Inside one cheek of a robot's fork, wires from the forearm meet the leads of the wrist motor. This part holds them so that the moving lengths start from fixed points. Datum: the wrist axis on the faces of four cast bosses; x runs toward the elbow, z out of the cheek.

- Bosses: M4 threads, 7.5 deep, at (50, ±13) and (137, ±37).
- A bearing flange fills the cheek up to x = 32.
- A motor's two sockets lie 6.5 mm below the boss faces, between x = 96 and 111, y ±15. Plugs must reach them past this part.
- The forearm's harness is held by a bought clamp with two M4 screws 22 mm apart. It needs an upright face at x = 153, centred 11 mm above the bosses.
- Two lead bundles need a tie each at (47, ±34.5). The ties must not walk.
- Two pairs of plugs rest at (78, ±31).
- The cover leaves 33 mm of height.
- One per arm, 400 arms a year.

All these points can hang on one bent sheet: 2.5 mm mild steel, laser-cut, bent once, tapped and zinc plated.

The deck runs from x = 40 to 144 and is 76 mm wide, so it clears the bearing flange and gives the plugs a place to lie. Rounded ears reach out to the two wide bosses. A 38 × 40 mm window lies over the motor's sockets, and the plugs go in through it.

At the elbow end a tab 34 mm wide is bent up to 17 mm, with its outer face at x = 153. Two M4 threads in it take the clamp's screws from the open side, so no nuts are needed behind it.

The leads are tied through closed slots, 5 × 2.5 mm, at (47, ±29.75). They lie on the 7 mm strip between slot and deck edge, whose middle is at y = ±34.5, and the tie goes round both. A tie in a closed slot cannot slide along an edge.

CAD program (FreeCAD, mm):

```python
"""Cable bracket."""

import math
import FreeCAD as App
import Part
from FreeCAD import Vector

CENTRE = (0, 0)
CLEAR = {4: 4.5}  # ISO 273, medium


def corners(u, v, at=CENTRE):
    """The two or four points at plus and minus u and v."""
    return sorted({(at[0] + i * u, at[1] + j * v) for i in (-1, 1) for j in (-1, 1)})


SMALL_SPAN = 11
J5_MOTOR_AT = (122.91, 0)
DECK_T = 2.5
DECK_SCREWS = corners(0, 13, (50, 0)) + corners(0, 37, (137, 0))


def oblong(w, h, r, at=CENTRE):
    """A block of the deck's thickness with rounded corners."""
    block = Part.makeBox(w, h, DECK_T, Vector(at[0] - w / 2, at[1] - h / 2, 0))
    return block.makeFillet(r, [e for e in block.Edges if e.BoundBox.ZLength > DECK_T / 2])


def folded(x0, x1, height, thickness, radius):
    """The section of a bent sheet, in the XZ plane at y = 0."""
    outer = radius + thickness
    cx, cz = x1 - outer, outer
    c = math.cos(math.radians(45))
    a = Vector(x0, 0, 0)
    b = Vector(cx, 0, 0)
    d = Vector(x1, 0, cz)
    e = Vector(x1, 0, height)
    f = Vector(x1 - thickness, 0, height)
    g = Vector(x1 - thickness, 0, cz)
    h = Vector(cx, 0, thickness)
    i = Vector(x0, 0, thickness)
    edges = [
        Part.LineSegment(a, b).toShape(),
        Part.Arc(b, Vector(cx + outer * c, 0, cz - outer * c), d).toShape(),
        Part.LineSegment(d, e).toShape(),
        Part.LineSegment(e, f).toShape(),
        Part.LineSegment(f, g).toShape(),
        Part.Arc(g, Vector(cx + radius * c, 0, cz - radius * c), h).toShape(),
        Part.LineSegment(h, i).toShape(),
        Part.LineSegment(i, a).toShape(),
    ]
    return Part.Face(Part.Wire(edges))


TIE_SLOT = (5, 2.5)  # a tie in a closed slot cannot walk off
DECK_X0, DECK_X1, DECK_W, DECK_WINDOW = 40, 144, 76, (38, 40)  # the window is over the sockets of J5's motor
TAB_X, TAB_W, TAB_H, TAB_CLAMP_Z = 153, 34, 17, 11  # a tab, bent up beside J5's motor, carries the harness's clamp
LEAD_TIE_X, LEAD_TIE_Y = 47, 34.5


def cable_bracket_flat(tab_end):
    flat = oblong(DECK_X1 - DECK_X0, DECK_W, 4, ((DECK_X0 + DECK_X1) / 2, 0))
    pads = [Part.makeCylinder(5, DECK_T, Vector(x, y, 0)) for x, y in DECK_SCREWS]
    tab = Part.makeBox(tab_end - DECK_X0 - 10, TAB_W, DECK_T, Vector(DECK_X0 + 10, -TAB_W / 2, 0))
    flat = flat.multiFuse(pads + [tab]).removeSplitter()

    flat = flat.cut(oblong(*DECK_WINDOW, 6, (J5_MOTOR_AT[0] - 16, 0)))
    for at in corners(0, 2 * LEAD_TIE_Y - DECK_W / 2 - TIE_SLOT[1] / 2, (LEAD_TIE_X, 0)):
        flat = flat.cut(oblong(*TIE_SLOT, 1, at))
    for x, y in DECK_SCREWS:
        flat = flat.cut(Part.makeCylinder(CLEAR[4] / 2, DECK_T + 2, Vector(x, y, -1)))
    return flat


root = TAB_X - 2 * DECK_T - 1
bend = folded(root, TAB_X, TAB_H, DECK_T, DECK_T)
bend.translate(Vector(0, -TAB_W / 2, 0))
bracket = cable_bracket_flat(root).fuse(bend.extrude(Vector(0, TAB_W, 0))).removeSplitter()

for y, z in corners(SMALL_SPAN, 0, (0, TAB_CLAMP_Z)):
    bracket = bracket.cut(Part.makeCylinder(4 / 2, DECK_T + 2, Vector(TAB_X - DECK_T - 1, y, z), Vector(1, 0, 0)))

result = bracket
Part.show(result)
```
